Back half of the housing of a mains-powered vacuum dock that stands against a wall. Datum: middle of the footprint, on the floor; y to the back.

- The front half ends at y = 3 at the top; its edge leans back by 0.6°, to y = 5.1 at the foot. At z = 200 its outline is 372 wide and 205 deep overall, with ends bowed to radius 260 and corners of 68; it narrows downward by 0.6° a side.
- Base plate: top at z = 5, with screw holes from below at (±60, 92) and (±166, 62).
- A separate rim sits on top at z = 200 and must be located.
- The lid's two snap legs, 12 wide, need ledges with undersides at z = 182, at the −x end and at the back near x = −80.
- Mains inlet IEC 60320 C18 at x = 0, z = 52, screws 40 apart. Its cord must leave sideways with the dock near the wall.
- The 900 W fan's exhaust leaves through this part.
- Flame class V0. 60,000 a year.

The fan's exhaust, the cord and the inlet all face backwards, so the mould opens toward the back. Vents, cord channel, spacers and the grooves round the outside then need no slides; one from below cores the screw lugs. ABS V0 meets the flame class.

Walls are 2.5 mm. The outside has 65 grooves at 3 mm pitch, 0.6 deep, which leave 1.9 mm. Ninety vents of 20 × 2.6 mm, in six columns, give 47 cm² of open area.

A half-round channel, 8 mm across, runs sideways at z = 25, so a cord lies 4 mm deep in the back. Above it, a flat with two bosses takes the inlet behind a 27.4 × 20 opening. The inlet's mouth lies almost flush with the back, so a straight connector stands about 40 mm out, and its cord must still bend behind it: the channel alone does not bring the dock near the wall. So the cord's designer is asked for a connector angled to the side that stands at most 25 mm out, and two spacers on the back hold the dock off the wall for it, which the exhaust needs as well. They reach 25 mm beyond the outline and leave 26.5 mm at the inlet; the dock takes up 230 mm from the wall. Each is a cross of ribs, 24 × 11 mm and 2 mm thick at its root, in line with a lug at x = ±60 that passes a push on to the base. They sit below the channel, so that they meet a skirting board too, and the cord passes above them.

Four lugs stand on the base, 9 mm high, for 2.9 mm screws. On top, a tongue 1.2 thick and 3 high locates the rim. The ledges for the snap legs are 2.5 mm thick.

CAD program (FreeCAD, mm):

```python
"""Rear shell."""

import math
import FreeCAD as App
import Part
from FreeCAD import Vector

DRAFT = 0.6
LEAN = math.tan(math.radians(DRAFT))
WALL = 2
SIDES = (1, -1)                                    # toward +x, toward -x
BOSS = 5.8
PILOT = 2.3
LEAD_IN = 0.3
DOCK_W = 372
DOCK_D = 205
DOCK_CORNER, DOCK_END_R, DOCK_WALL = 68, 260, 2.5
SHELL_TOP, SHELL_FOOT, SEAM_Y, TONGUE = 200, 1, 3, 3
BASE_Z = 3
BASE_TOP = BASE_Z + WALL
RIB_PITCH, RIB_Z, RIB_COUNT = 3, 5.5, 65
VENT_COLUMNS, VENT_Z, VENT_COUNT = ((139, 159), (113, 133), (87, 107)), 50.5, 15
CORD_Z, INLET = 25, (0, 52)
REAR_LUGS = ((60, 92), (-60, 92), (166, 62), (-166, 62))
DECK_SNAPS = ((-178.7, 14, 180), (-80, 95.9, 90))
SNAP_Z = 182
SNAP_W = 12
SPACER = (24, 11, 10.5, 25)                        # width, height, z, reach beyond the outline

X, Y, Z = Vector(1, 0, 0), Vector(0, 1, 0), Vector(0, 0, 1)


def polar(r, angle, about=(0, 0)):
    return about[0] + r * math.cos(math.radians(angle)), about[1] + r * math.sin(math.radians(angle))


def poly(points):
    """A face through points."""
    return Part.Face(Part.makePolygon(points + points[:1]))


def oblong(x, z, w, h, r, y):
    """The outline of a rounded rectangle that stands upright at y."""
    u, v = w / 2 - r, h / 2 - r
    arcs = []
    for i, j, angle in ((1, 1, 0), (-1, 1, 90), (-1, -1, 180), (1, -1, 270)):
        spots = [polar(r, angle + turn, (x + i * u, z + j * v)) for turn in (0, 45, 90)]
        arcs.append([Vector(px, y, pz) for px, pz in spots])
    edges = []
    for arc, following in zip(arcs, arcs[1:] + arcs[:1]):
        edges += [Part.Arc(*arc).toShape(), Part.makeLine(arc[2], following[0])]
    return Part.Wire(edges)


def lug(x, y, r, length, start, end):
    """An upright lug, round at (x, y) and running toward +y."""
    a, b = Vector(x - r, y, start), Vector(x + r, y, start)
    c, d = b + Y * length, a + Y * length
    outline = Part.Wire([Part.Arc(a, Vector(x, y - r, start), b).toShape(), Part.makeLine(b, c), Part.makeLine(c, d), Part.makeLine(d, a)])
    return Part.Face(outline).extrude(Z * (end - start))


def frustum(base, way, d, length, draft=DRAFT):
    """A round prism, d across at its base, narrowing by the draft."""
    return Part.makeCone(d / 2, d / 2 - length * math.tan(math.radians(draft)), length, base, way)


def pilot(mouth, way, d, length):
    """Cored hole for a thread-forming screw, d across halfway along the screw's grip, with a lead-in at its mouth."""
    d = d + 2 * LEAN * 1.5 * d
    return [frustum(mouth, way, d, length), frustum(mouth, way, d + 2 * LEAD_IN, LEAD_IN + 0.1, 45)]


def turned(profile, about, start, sweep):
    """A profile of (radius, z), revolved about an upright axis."""
    centre = Vector(about[0], about[1], 0)
    section = poly([centre + Vector(r, 0, z) for r, z in profile])
    section.rotate(centre, Z, start)
    return section.revolve(centre, Z, sweep)


CORNER_Y = DOCK_D / 2 - DOCK_CORNER
END_X = DOCK_W / 2 - DOCK_END_R
END_ANGLE = math.degrees(math.asin(CORNER_Y / (DOCK_END_R - DOCK_CORNER)))
CORNER_X = polar(DOCK_END_R - DOCK_CORNER, END_ANGLE, (END_X, 0))[0]


def taper(z):
    return (SHELL_TOP - z) * LEAN


def dock_plan(inset, z):
    """The dock's outline at the top of its shells, set in: two straights, four corners and two bowed ends."""
    y = DOCK_D / 2 - inset
    edges = []
    for s, turn in ((1, 0), (-1, 180)):
        for cx, cy, r, a0, a1 in (
            (CORNER_X, -CORNER_Y, DOCK_CORNER, -90, -END_ANGLE),
            (END_X, 0, DOCK_END_R, -END_ANGLE, END_ANGLE),
            (CORNER_X, CORNER_Y, DOCK_CORNER, END_ANGLE, 90),
        ):
            spots = [polar(r - inset, a + turn, (s * cx, s * cy)) for a in (a0, (a0 + a1) / 2, a1)]
            edges.append(Part.Arc(*[Vector(px, py, z) for px, py in spots]).toShape())
        edges.append(Part.makeLine(Vector(s * CORNER_X, s * y, z), Vector(-s * CORNER_X, s * y, z)))
    return Part.Wire(edges)


def dock_block(inset):
    """The solid inside the shells' tapered surface, set in by inset."""
    return Part.makeLoft([dock_plan(inset + taper(SHELL_FOOT), SHELL_FOOT), dock_plan(inset, SHELL_TOP)], True, True)


def dock_band(outer, inner, start, end):
    way = Z * (end - start)
    return Part.Face(dock_plan(outer, start)).extrude(way).cut(Part.Face(dock_plan(inner, start)).extrude(way))


def rib_comb(radius):
    """The section of the grooves between the rear shell's ribs, at a radius of the outline."""
    teeth = []
    for k in range(RIB_COUNT):
        for dz, deep in ((-1.1, -0.3), (-0.3, 0.6), (0.3, 0.6), (1.1, -0.3)):
            z = RIB_Z + k * RIB_PITCH + dz
            teeth.append((radius - taper(z) - deep, z))
    return teeth + [(radius + 2, teeth[-1][1]), (radius + 2, teeth[0][1])]


start = math.degrees(math.asin((SEAM_Y + 4) / DOCK_END_R))
part = dock_block(0).cut(dock_block(DOCK_WALL))
part = part.fuse(dock_band(1.3, DOCK_WALL, SHELL_TOP, SHELL_TOP + TONGUE))
top = SHELL_TOP + TONGUE
seam = SEAM_Y + 0.1
front = poly([Vector(-190, -110, top), Vector(-190, seam, top), Vector(-190, seam + (top - SHELL_FOOT) * LEAN, SHELL_FOOT), Vector(-190, -110, SHELL_FOOT)])
part = part.cut(front.extrude(X * 380)).removeSplitter()
room = dock_block(1)

# Cord channel across the back, and the flat behind the mains inlet (IEC 60320 C18, screws 40 apart)
back = DOCK_D / 2 - taper(CORD_Z)
channel = Part.makeCylinder(12.6 / 2, 340, Vector(-170, back, CORD_Z), X).common(room)
flat = Part.Face(oblong(*INLET, 52, 26, 4, back - 3.2)).extrude(Y * 2.2)
part = part.fuse([channel, flat]).removeSplitter()
screws = [(INLET[0] + s * 20, INLET[1]) for s in SIDES]
boss_length = 10 - 3.2
part = part.fuse([frustum(Vector(x, back - 3.2, z), -Y, BOSS + 2 * LEAN * boss_length, boss_length) for x, z in screws]).removeSplitter()
spread = 6 * LEAN
inlet = Part.makeLoft([oblong(*INLET, 27.4, 20, 2, back - 4), oblong(*INLET, 27.4 + 2 * spread, 20 + 2 * spread, 2 + spread, back + 2)], True, True)
part = part.cut([inlet] + [hole for x, z in screws for hole in pilot(Vector(x, back - 10, z), Y, PILOT, 10 - 1.9)])

# Lugs that stand on the base
part = part.fuse([lug(x, y, BOSS / 2, 30, BASE_TOP, BASE_TOP + 9).common(room) for x, y in REAR_LUGS]).removeSplitter()
part = part.cut([hole for x, y in REAR_LUGS for hole in pilot(Vector(x, y, BASE_TOP), Z, PILOT, 9)])

# Ledges for the lid's snap legs
(end_x, _, _), (back_x, back_y, _) = DECK_SNAPS
ledges = [
    Part.makeBox(end_x - 0.05 + 190, 60 - SEAM_Y - 0.4, 2.45, Vector(-190, SEAM_Y + 0.4, SNAP_Z + 0.05)),
    Part.makeBox(SNAP_W + 6, 10, 2.45, Vector(back_x - (SNAP_W + 6) / 2, back_y + 0.05, SNAP_Z + 0.05)),
]
part = part.fuse([ledge.common(room) for ledge in ledges]).removeSplitter()
part = part.cut(Part.makeCylinder(8 / 2, 340, Vector(-170, back, CORD_Z), X))

# Vents, and the grooves between the ribs
vents = [Part.makeBox(x1 - x0, 40, 2.6, Vector(x0, 70, VENT_Z + 2 * k * RIB_PITCH - 1.3)) for x0, x1 in VENT_COLUMNS for k in range(VENT_COUNT)]
grooves = [
    turned(rib_comb(DOCK_END_R), (END_X, 0), start, END_ANGLE - start),
    turned(rib_comb(DOCK_CORNER), (CORNER_X, CORNER_Y), END_ANGLE, 90 - END_ANGLE),
]
mirrored = [s.mirror(Vector(0, 0, 0), X) for s in vents + grooves]
straight = poly([Vector(-CORNER_X, y, z) for y, z in rib_comb(DOCK_D / 2)]).extrude(X * 2 * CORNER_X)
part = part.cut(vents + grooves + mirrored + [straight])

# Spacers that hold the dock off the wall, each a cross of ribs in line with a lug; the cord passes above them
width, height, spacer_z, reach = SPACER
y0, y1 = back - 1, DOCK_D / 2 + reach
t = (y1 - y0) * LEAN
ribs = []
for x, _ in REAR_LUGS[:2]:
    for w, h in ((width, WALL), (WALL, height)):
        x0, x1, z0, z1 = x - w / 2, x + w / 2, spacer_z - h / 2, spacer_z + h / 2
        ribs.append(Part.makeWedge(x0, y0, z0, z0 + t, x0 + t, x1, y1, z1, z1 - t, x1 - t))
part = part.fuse(ribs).removeSplitter()

result = part
Part.show(result)
```
